- Four of these carry a small electronics platform above a power distributor in a multirotor's hub.
- Below: a deck 1.5 mm thick. Above: the platform, also 1.5 mm. Both have 3.4 mm holes for M3 × 8 screws, 50 mm from the hub's centre.
- The distributor's screw tips stand 23.5 mm above the deck, under the platform. The platform should lie as low as they allow.
- The distributor's cover reaches 41.7 mm from the centre.
- Load: about 0.3 kg of electronics on the four, at up to 2.7 g, with vibration.
- 240 a year.

Height is the one critical size. At 24 mm the platform passes the distributor's screw tips by 0.5 mm.

The load is only about 8 N on four posts, so the diameter follows from the thread and the room. A 7 mm round bar leaves 2 mm of wall round an M3 thread, and stands 4.8 mm clear of the distributor's cover.

6061 bar is cut, faced to length and tapped from both ends. Each thread is 8 mm deep, and a screw uses 6.5 mm after passing the sheet. The two tapping holes leave about 4.5 mm of solid metal between them, so neither screw can meet the other. The ends are lightly chamfered, and the post is anodised black.

The model, in CadQuery:

```python
"""Platform post."""

import cadquery as cq

PLATFORM_H = 24
STANDOFF_D = 7
PITCH = {2.5: 0.45, 3: 0.5, 4: 0.7, 5: 0.8, 6: 1}

length = PLATFORM_H
edge = 0.3
size, depth = 3, 8
core, deep = size - PITCH[size], depth + 2 * PITCH[size]

piece = cq.Workplane("XY").circle(STANDOFF_D / 2).extrude(length).faces("|Z").edges().chamfer(edge)

# blind tapped hole, from the bottom end upwards
tap = (
    cq.Workplane("XZ")
    .polyline(
        [
            (0, 0),
            (size / 2, 0),
            (size / 2, depth),
            (core / 2, depth),
            (core / 2, deep),
            (0, deep + 0.3 * core),
        ]
    )
    .close()
    .revolve(360, (0, 0, 0), (0, 1, 0))
)

result = piece.cut(tap).cut(tap.mirror("XY", (0, 0, length / 2)))
```
